We need the upright fin of a drone's T-tail, 50 a year. It joins the tail tube to the tailplane and carries the rudder with its servo.

Datum: tail tube's axis at its rear end. Sizes in mm, ahead / up.

- Tube: 25 ±0.1; a notch 3 wide and 8 long in the underside at its end; a 9 cable hole on top, 168 ahead.
- Tailplane: rests on a level face 226 up. M4 screws at 41 and 101 ahead; a keyed connector, 6.8 in diameter, at 66 ahead, its key (1.9 wide, 0.8 high) pointing aft.
- Rudder: hinge line from 78 / 32 to 30 / 219. Hinge legs, 3 in diameter and 12 long, lie 22 and 170 down the line from its top.
- Servo: 30 x 30 x 10, its shaft 46 ahead of the hinge line and 152 down it; the arm points right. Its two lugs take 2.2 screws, 28 ahead of the shaft and 8 behind it, both 8.5 further up the line. A cover, 53 along the line, 47 across and 0.8 thick, is held by four 2.2 screws, 47 x 41 apart.
- A 6 carbon post, 214 long, runs 22 ahead of the hinge line.

Loads: 25 N up or down from the tailplane, 10 N sideways on the fin. Rain and sun.

The servo sets the thickness. With a 10.5% section and a chord of 230 mm at the foot and 123 mm at the top, the fin is 20 mm thick at the servo's shaft. The 10 mm servo then fits inside, but not all of its cover: tilted 3° with the servo, that stands up to 2 mm out of the skin at its upper front corner.

PA12 powder printing combines shell, servo bay, hinge seats and tube sleeve in one piece. Walls are 0.9 mm, and powder leaves by the servo bay and cable holes. Paint protects it outdoors.

- The sleeve is 238 mm long and 28 mm outside, blended into the fin with a 4 mm radius. Its 25.5 mm bore slides over any tube in tolerance, and epoxy fills the gap. A key in the bore fits the tube's notch and sets the fin upright.
- Bosses 8.5 mm across take melted-in M4 inserts for the tailplane.
- Two 1 mm ribs tie the sides together.
- A 1.2 mm wall closes the fin ahead of the rudder, thickened round each hinge leg.
- The carbon post gets a 6.3 mm bore and stiffens the soft nylon near the hinges.

The part in build123d (millimetres):

```python
"""Fin. x runs left, y aft and z up; the brief's datum, the tail tube's axis at its rear end, lies at (0, 1178, -25)."""

import math
from collections import namedtuple
from functools import cache
from build123d import *

BOND = 0.05
PRINT_WALL = 1.2
CUT = Mode.SUBTRACT
Panel = namedtuple("Panel", "stations thick camber incidence upright")
FIN_FOOT, FIN_TOP = -20, 201
FIN = Panel(((FIN_FOOT, 936, 0, 230), (FIN_TOP, 1065, 0, 123)), 0.105, 0, 0, True)
TAIL_OUT, TAIL_IN = 0.5, -0.4  # the printed tail's wall, either side of its core
HINGE_WALL = -2.3
HINGE_LEG = 3
HINGE_REACH = 12
RUDDER_HINGES = (22, 170)
RUDDER_FOOT = (1100, 7)
RUDDER_TOP = (1148, 194)
SERVO_AHEAD = 46
SERVO_ARM = 15
LINK = 47
SERVO_BAY = (-40, 14, -34, 14)
SERVO_SEAT = -5.8
SERVO_ARM_X = 3.5
SERVO_LEAD_X = -20
SERVO_LUGS = ((-8.5, -28), (-8.5, 8))
COVER_SCREWS = tuple((x, y) for x in (-36.5, 10.5) for y in (-30.5, 10.5))
PILOT_22 = 1.7
TAIL_Z = -25
TUBE_D = 25
TUBE_BORE = 23
KEY_WIDTH, KEY_HIGH = 2, 0.9  # the keyway that clocks each round connector in its seat
TUBE_NOTCH = (3, 5)
SLEEVE_D = 28
TUBE_SEAT = TUBE_D + 0.5
TUBE_LEAD_IN = 0.4
ROD_PLAY = 0.3
KEY_PLAY = 0.2
FIN_PLUG_D, FIN_PLUG_Z = 6.8, FIN_TOP - 2  # the elevator lead's connector
FIN_SLEEVE_Y, FIN_BLEND = (937, 1175), 4
STAB_SCREW_Y = (1077, 1137)
STAB_CABLE_Y = 1112
FIN_POST_AHEAD, FIN_POST_LENGTH, FIN_CABLE_Y = 22, 214, 1010
FIN_RIBS = ((1026, 100), (1058, 150))  # where the elevator's lead passes each


def block(x0, x1, y0, y1, z0, z1):
    return Solid.make_box(x1 - x0, y1 - y0, z1 - z0, Plane((x0, y0, z0)))


def rod(a, b, d):
    a, b = Vector(a), Vector(b)
    return Solid.make_cylinder(d / 2, (b - a).length, Plane(a, z_dir=b - a))


def post(x, y, z0, z1, d):
    return rod((x, y, z0), (x, y, z1), d)


def bar_y(x, z, y0, y1, d):
    return rod((x, y0, z), (x, y1, z), d)


def between(rows, at):
    """The row at that value of the first column, on straight lines between the given ones."""
    a, b = next(((a, b) for a, b in zip(rows, rows[1:]) if at <= b[0]), rows[-2:])
    return [p + (q - p) * (at - a[0]) / (b[0] - a[0]) for p, q in zip(a, b)]


def steps(a, b, count):
    return [a + (b - a) * k / count for k in range(count + 1)]


def tan(degrees):
    return math.tan(math.radians(degrees))


def polar(radius, degrees):
    return radius * math.cos(math.radians(degrees)), radius * math.sin(math.radians(degrees))


def turned(profile):
    """A solid of revolution about z, from (radius, z) corners."""
    with BuildPart() as body:
        with BuildSketch(Plane.XZ):
            with BuildLine():
                Polyline(*profile, close=True)
            make_face()
        revolve(axis=Axis.Z)
    return body.part


def keyed_seat(d, z0, z1):
    """The hole for a round connector, with its keyway toward +x."""
    return post(0, 0, z0, z1, d).fuse(block(0, d / 2 + KEY_HIGH, -KEY_WIDTH / 2, KEY_WIDTH / 2, z0, z1))


def facing(at, z, x=None):
    return Plane(at, x_dir=x, z_dir=z).location


def spot(place, x=0, y=0, z=0):
    return (place * Pos(x, y, z)).position


ALONG_X = Rot(0, 90, 0)  # lays z along +x
ALONG_Y = Rot(-90, 0, 0)  # lays z along +y


def skin_point(panel, span, u, side, out=0.0, turn=0.0):
    """The point at the fraction u of the chord, on the upper (1) or lower (-1) side, that far outside the core. Round a tip, turn shrinks the section."""
    _, nose, height, chord = between(panel.stations, span)
    squash, rise = polar(1, turn)
    start, end = 0.22 * (1 - squash) ** 1.4, 1 - 0.58 * rise ** 1.6

    def core(u):
        half = 5 * panel.thick * (0.2969 * u ** 0.5 - 0.126 * u - 0.3516 * u ** 2 + 0.2843 * u ** 3 - 0.1036 * u ** 4)
        u = start + (end - start) * u
        mean = panel.camber * ((0.8 * u - u * u) / 0.16 if u < 0.4 else (0.2 + 0.8 * u - u * u) / 0.36)
        return Vector(nose + u * chord, height + chord * (mean + side * half * squash - u * tan(panel.incidence)))

    way = (core(u + 1e-4) - core(max(u - 1e-4, 0))).normalized()
    normal = Vector(-1, 0) if u < 1e-9 else Vector(0, side) if u > 1 - 1e-9 else Vector(-way.Y, way.X) * side
    p = core(u) + normal * out
    return Vector(p.Y, p.X, span) if panel.upright else Vector(span, p.X, p.Y)


def fractions(end=1.0, count=22):
    return [end * (1 - math.cos(t)) for t in steps(0, math.pi / 2, count)]


def flank(panel, span, side, out=0.0, end=1.0, turn=0.0):
    points = [skin_point(panel, span, u, side, out, turn) for u in fractions(end)]
    return Edge.make_spline(points, parameters=list(range(len(points))))


def foil(panel, span, out=0.0, end=1.0, turn=0.0):
    upper, lower = (flank(panel, span, side, out, end, turn) for side in (1, -1))
    return Wire([upper, Edge.make_line(upper @ 1, lower @ 1), lower])


def breaks(panel, a, b):
    return [a, *(row[0] for row in panel.stations[1:-1] if a < row[0] < b), b]


def wing_body(panel, a, b, out=0.0, end=1.0):
    return Solid.make_loft([foil(panel, span, out, end) for span in breaks(panel, a, b)], ruled=True)


def hinge_boss(x):
    """What stays solid ahead of a hinge, round its fixed leg."""
    return block(x - 3, x + 3, -HINGE_REACH - 2, HINGE_WALL, -30, 30)


def hinge_seat(x):
    return bar_y(x, 0, -HINGE_REACH - 0.5, 0, HINGE_LEG + 0.2)


Control = namedtuple("Control", "hinge servo arm_eye horn_eye")


def control(hinge, along, depth, tilt, horn):
    servo = Pos(along, -SERVO_AHEAD, -depth) * Rot(tilt, 0, 0)
    eye = spot(servo, SERVO_ARM_X, 0, -SERVO_ARM)
    return Control(hinge, hinge * servo, eye, Vector(eye.X, eye.Y + math.sqrt(LINK ** 2 - (horn + eye.Z) ** 2), -horn))


def hinge_frame(a, b, top):
    way = (b - a).normalized()
    return facing(a, Vector(top) - way * way.dot(Vector(top)), way)


RUDDER_ENDS = [Vector(0, *end) for end in (RUDDER_TOP, RUDDER_FOOT)]
RUDDER_LENGTH = round((RUDDER_ENDS[1] - RUDDER_ENDS[0]).length, 1)
RUDDER = control(hinge_frame(*RUDDER_ENDS, (1, 0, 0)), 152, 2.7, 3, 18)


@cache
def servo_bay():
    """The frame that takes a servo and its cover, and the room that it needs, in the servo's frame."""
    x0, x1, y0, y1 = SERVO_BAY
    with BuildPart() as room:
        add(block(x0 + PRINT_WALL, x1 - PRINT_WALL, y0 + PRINT_WALL, y1 - PRINT_WALL, SERVO_SEAT - 1, 6.7))
        for x, y in COVER_SCREWS:
            add(block(x - 3, x + 3, y - 3, y + 3, SERVO_SEAT - 2, 0), mode=CUT)
        add([block(x - 4, x + 4, *sorted((y + 2.7 * way, y - 6 * way)), 1, 8) for (x, y), way in zip(SERVO_LUGS, (1, -1))], mode=CUT)
        add(block(x0 + 0.1, x1 - 0.1, y0 + 0.1, y1 - 0.1, SERVO_SEAT - 5, SERVO_SEAT))
    pilots = [post(x, y, SERVO_SEAT - 1, 0.5, PILOT_22) for x, y in COVER_SCREWS] + [post(x, y, 0, 7, PILOT_22) for x, y in SERVO_LUGS]
    return block(x0, x1, y0, y1, SERVO_SEAT, 6.5), [room.part, *pilots, bar_y(SERVO_LEAD_X, 0, y0 - 2, y0 + 2, 6)]


def servo_collar(link, body):
    """The wall that ties a servo's bay to both skins of a printed surface."""
    x0, x1, y0, y1 = SERVO_BAY
    return link.servo * block(x0 - 1, x1 + 1, y0 - 1, y1 + 1, -20, 20).cut(block(x0 + 0.5, x1 - 0.5, y0 + 0.5, y1 - 0.5, -21, 21)) & body


def tube_key(a, b):
    """It stands in the underside of a tail tube's seat."""
    half = (TUBE_NOTCH[0] - KEY_PLAY) / 2
    return block(-half, half, a, b, TAIL_Z - TUBE_SEAT / 2 - 0.4, TAIL_Z - TUBE_BORE / 2 - 0.1)


def tube_seat(mouth, end):
    """A tail tube's bore in a print, with a lead-in at its mouth."""
    r, inward = TUBE_SEAT / 2, math.copysign(TUBE_LEAD_IN, end - mouth)
    return Pos(0, 0, TAIL_Z) * ALONG_Y * turned([(0, mouth - 20 * inward), (r + TUBE_LEAD_IN, mouth - 20 * inward), (r + TUBE_LEAD_IN, mouth), (r, mouth + inward), (r, end), (0, end)])


FIN_POST = RUDDER.hinge * Pos(0.5, -FIN_POST_AHEAD, 0) * ALONG_X  # z runs down the post
FIN_PLUG = Pos(0, STAB_CABLE_Y, FIN_PLUG_Z) * Rot(0, 0, 90)

hinge, length = RUDDER.hinge, RUDDER_LENGTH
bay, bay_room = servo_bay()
rudder_room = hinge * block(-60, length + 60, HINGE_WALL, 150, -30, 30) & block(-30, 30, 900, 1300, RUDDER_FOOT[1] - 2.5, RUDDER_TOP[1] + 2)
with BuildPart() as room:
    add(wing_body(FIN, TAIL_Z + SLEEVE_D / 2 + 0.5, FIN_TOP - 3, TAIL_IN, 0.9))
    add(hinge * block(-60, length + 60, HINGE_WALL - PRINT_WALL, 150, -30, 30), mode=CUT)
    add([*(block(-30, 30, 900, 1300, z, z + 1) for _, z in FIN_RIBS), *(hinge * hinge_boss(x) for x in RUDDER_HINGES)], mode=CUT)
    add([*(post(0, y, FIN_TOP - 14.5, FIN_TOP, 8.5) for y in STAB_SCREW_Y), post(0, STAB_CABLE_Y + 0.5, FIN_PLUG_Z - 8, FIN_TOP, 10.4), FIN_POST * post(0, 0, FIN_POST_LENGTH - 12, FIN_POST_LENGTH + 8, 9)], mode=CUT)
with BuildPart() as fin:
    add(wing_body(FIN, FIN_FOOT, FIN_TOP, TAIL_OUT))
    add(bar_y(0, TAIL_Z, *FIN_SLEEVE_Y, SLEEVE_D))
    on_sleeve = lambda p: abs(math.hypot(p.X, p.Z - TAIL_Z) - SLEEVE_D / 2) < 0.02 and FIN_SLEEVE_Y[0] + 1 < p.Y < FIN_SLEEVE_Y[1] - 1
    fillet([edge for edge in fin.edges() if on_sleeve(edge @ 0) and on_sleeve(edge @ 1)], FIN_BLEND)
    add([rudder_room, room.part], mode=CUT)
    add([RUDDER.servo * bay, servo_collar(RUDDER, wing_body(FIN, FIN_FOOT, FIN_TOP, 0, 0.9))])
    add([RUDDER.servo * part for part in bay_room], mode=CUT)
    add(tube_seat(FIN_SLEEVE_Y[0], FIN_SLEEVE_Y[1] + 1), mode=CUT)
    add(tube_key(FIN_SLEEVE_Y[1] - TUBE_NOTCH[1] + BOND, FIN_SLEEVE_Y[1]))
    add([*(hinge * hinge_seat(x) for x in RUDDER_HINGES), FIN_POST * post(0, 0, -15, FIN_POST_LENGTH, 6 + ROD_PLAY)], mode=CUT)
    add([post(0, y, FIN_TOP - 13, FIN_TOP + 1, 5) for y in STAB_SCREW_Y], mode=CUT)
    add([rod((0, FIN_CABLE_Y, TAIL_Z), (0, FIN_CABLE_Y, 0), 9), *(post(0, y, z - 1, z + 2, 8) for y, z in FIN_RIBS), FIN_PLUG * keyed_seat(FIN_PLUG_D + 0.2, -9, 3)], mode=CUT)

result = fin.part
```
